Design the rear cover of a small two-stroke's crankcase. It also carries the pull starter. Stations are from the crankcase's rear face; positions are from the shaft's axis, seen from behind.

- Crankcase: bored 26 mm, with four M2.5 threads 5 mm deep on a 23.4 mm square. The joint must hold crankcase pressure.
- Starter shaft: 6 mm, in a pressed bush 8 mm outside, which reaches from 9.1 mm ahead to 4.5 mm behind. A 23 mm disc on the shaft turns 9.2 mm ahead.
- Starter housing: seats flat at 4.5 mm behind, on three M2.5 screws that enter by 4 mm. They stand 19.5 down and 8.3 left; 8.3 down and 19.5 right; 18.3 up and 10.8 right. Its 29.4 mm spool turns 0.3 mm behind that plane.
- The chassis lies 24 mm below the axis.

The cord pulls sideways on the shaft with up to 150 N, 11 mm behind the datum. 20,000 a year.

At 20,000 a year a die-casting in A380 pays for its tool. Spigot, O-ring groove and bush seat are turned afterwards, the holes drilled and tapped, and the outside painted.

The 25.94 mm spigot centres the plate in the case and ends 0.5 mm short of the disc. A groove 23.5 mm across and 2 mm wide takes a 1.5 mm O-ring, squeezed by about a sixth.

The bush sits in a hub 13.2 mm long, which steadies the shaft against the cord. A ring-shaped recess from behind separates hub and spigot. It leaves a 2.7 mm floor and about 2 mm under the O-ring, in place of a thick lump that would shrink unevenly.

The case screws are sunk 2.7 mm, so their heads lie below the housing and the spool. The plate is 4.5 mm thick with four swept corners, three of which take the housing's screws. The lowest clears the chassis by 0.5 mm.

The model, in FreeCAD:

```python
"""Backplate.

Seen from behind, x runs up and y to the left; z runs backward, with the crankcase's rear face at CASE_BACK.
"""

import math

import FreeCAD as App
import Part
from FreeCAD import Vector

CASE_BACK = 15.5
CHAMBER_D = 26
PLATE_SCREWS = [(x, y) for x in (11.7, -11.7) for y in (11.7, -11.7)]
SPIGOT_FACE, PLATE_BACK, STARTER_BUSH_D, PLATE_GROOVE = 6.8, 20, 8, (23.5, 12.4, 14.4)
PLATE_SIDE = [(-15.3, 17.3), (-1, 17.3), (10, 24.3)]  # (up, left), repeated four times round
SCREW_SINK = PLATE_BACK - 2.7
STARTER_SCREWS = [(-19.5, 8.3), (-8.3, -19.5), (18.3, -10.8)]  # the last leaves room for an exhaust header 28 across, its axis 31.5 above the shaft's


def turned(outline):
    """The solid of a turned outline, about z."""
    points = [(0, outline[0][1]), *outline, (0, outline[-1][1])]
    wire = Part.makePolygon([Vector(d / 2, 0, z) for d, z in points + points[:1]])
    return Part.Face(wire).revolve(Vector(0, 0, 0), Vector(0, 0, 1), 360)


def groove(root, start, end, outer=70):
    base = Vector(0, 0, start)
    return Part.makeCylinder(outer / 2, end - start, base).cut(Part.makeCylinder(root / 2, end - start, base))


PLATE = (
    PLATE_SIDE
    + [(y, -x) for x, y in PLATE_SIDE]
    + [(-x, -y) for x, y in PLATE_SIDE]
    + [(-y, x) for x, y in PLATE_SIDE]
)
SPIGOT = [(CHAMBER_D - 1, SPIGOT_FACE), (CHAMBER_D - 0.06, SPIGOT_FACE + 0.8), (CHAMBER_D - 0.06, CASE_BACK)]


def plate_outline(z, inset=0, radius=2.5):
    """The plate's rounded outline at z, drawn in by inset."""
    arcs = []
    for before, here, after in zip(PLATE[-1:] + PLATE[:-1], PLATE, PLATE[1:] + PLATE[:1]):
        corner = Vector(*here, z)
        back = (Vector(*before, z) - corner).normalize()
        ahead = (Vector(*after, z) - corner).normalize()
        half = back.getAngle(ahead) / 2
        middle = (back + ahead).normalize()
        centre = corner + middle * (radius / math.sin(half))
        tangent = radius / math.tan(half)
        # PLATE runs clockwise: outer corners tighten as the outline draws in, inner ones open
        outer = back.cross(ahead).z > 0
        scale = (radius - inset if outer else radius + inset) / radius
        spokes = [corner + back * tangent - centre, middle * -radius, corner + ahead * tangent - centre]
        arcs.append([centre + spoke * scale for spoke in spokes])
    edges = []
    for arc, following in zip(arcs, arcs[1:] + arcs[:1]):
        edges.append(Part.Arc(*arc).toShape())
        edges.append(Part.LineSegment(arc[-1], following[0]).toShape())
    return Part.Wire(edges)


recess = turned([(19, SPIGOT_FACE + 2.7), (20.2, PLATE_BACK)]).cut(
    turned([(13.2, SPIGOT_FACE + 2.7), (12, PLATE_BACK)])
)
floor = min(recess.Faces, key=lambda face: face.CenterOfMass.z)
recess = recess.makeFillet(0.8, floor.Edges)

draft = (PLATE_BACK - CASE_BACK) * math.tan(math.radians(2))
plate = Part.makeLoft([plate_outline(PLATE_BACK), plate_outline(CASE_BACK, draft)], True, True)
casting = plate.fuse(turned(SPIGOT)).removeSplitter()

sinks = [
    Part.makeCone(4.9 / 2, 5.3 / 2, PLATE_BACK - SCREW_SINK, Vector(x, y, SCREW_SINK)) for x, y in PLATE_SCREWS
]
holes = [
    Part.makeCylinder(d / 2, PLATE_BACK, Vector(x, y, 0))
    for d, places in ((STARTER_BUSH_D, [(0, 0)]), (2.9, PLATE_SCREWS), (2.5, STARTER_SCREWS))
    for x, y in places
]

result = casting
for tool in [recess, *sinks, groove(*PLATE_GROOVE), *holes]:
    result = result.cut(tool)

Part.show(result)
```
